Job: carry two loose steel rollers along with a moving plate, and keep them square to its travel.

The plate is 304 stainless, 10 mm thick; take its middle plane as datum. You may have a hole of up to 24 mm in it. The rollers are 8 mm in diameter and 12 mm long. They lie on top of each other, with axes 4 mm either side of the datum and across the travel, and both must turn freely.

On each side a further plate closes in to 6.2 mm from the datum, with hard inserts that stand 0.05 mm proud of it. Neither may touch your part. The moving plate pushes each pair with up to 300 N. All of this runs in ultra-high vacuum without grease, and a part that works loose would jam the valve. There are eight places in a valve, so 2,400 a year.

The rollers rub on whatever pushes them, and there is no grease. Phosphor bronze runs dry against hard steel, so the part is a bronze bush, turned and then milled.

The window is 12.2 × 8.1 mm. That leaves 0.2 mm along the roller and 0.1 mm in the direction of travel, enough to turn but not to skew. Its corners are relieved by 4 mm holes, so the cutter leaves no radius for the roller's ends to catch on. At least 2 mm of wall remains round them.

Outside, the bush is 20.04 mm for a press fit in a 20 mm hole. A 22 mm rim on one side stops it at the right depth, and the other end tapers to enter the hole. Its length of 12.2 mm supports the rollers well past their axes, yet leaves 0.1 mm to the closing plate on each side, and 0.05 mm to its inserts.

CAD program (FreeCAD, mm):

```python
"""Roller cage."""

import FreeCAD as App
import Part
from FreeCAD import Vector

PRESS = 0.02
LOCK_D = 8
LOCK_L = 12
CAGE_D, CAGE_RIM, CAGE_L, CAGE_WINDOW, CAGE_CORNER = 20, 22, 12.2, (LOCK_L + 0.2, LOCK_D + 0.1), 4  # the closing plates stop 0.1 short of the cage's ends
DRIVER_T = 10
CAGE_CORNERS = [(i * (CAGE_WINDOW[0] / 2 - 0.3 * CAGE_CORNER), k * (CAGE_WINDOW[1] / 2 - 0.3 * CAGE_CORNER)) for i in (-1, 1) for k in (-1, 1)]


def turned(outside):
    """A turned piece from its rising outer profile."""
    profile = [(0, outside[0][1]), *outside, (0, outside[-1][1])]
    points = [Vector(r, 0, z) for r, z in profile]
    face = Part.Face(Part.makePolygon(points + points[:1]))
    return face.revolve(Vector(0, 0, 0), Vector(0, 0, 1), 360)


CAGE_R = (CAGE_D + PRESS + CAGE_D / 1000) / 2
CAGE_OUT = [(CAGE_R - 0.3, -CAGE_L / 2), (CAGE_R, -DRIVER_T / 2), (CAGE_R, DRIVER_T / 2), (CAGE_RIM / 2, DRIVER_T / 2), (CAGE_RIM / 2, CAGE_L / 2)]

cage = turned(CAGE_OUT)
window = Part.makeBox(*CAGE_WINDOW, CAGE_L + 2, Vector(-CAGE_WINDOW[0] / 2, -CAGE_WINDOW[1] / 2, -CAGE_L / 2 - 1))
cage = cage.cut(window)
for x, y in CAGE_CORNERS:
    cage = cage.cut(Part.makeCylinder(CAGE_CORNER / 2, CAGE_L + 2, Vector(x, y, -CAGE_L / 2 - 1)))

result = cage.removeSplitter()
Part.show(result)
```
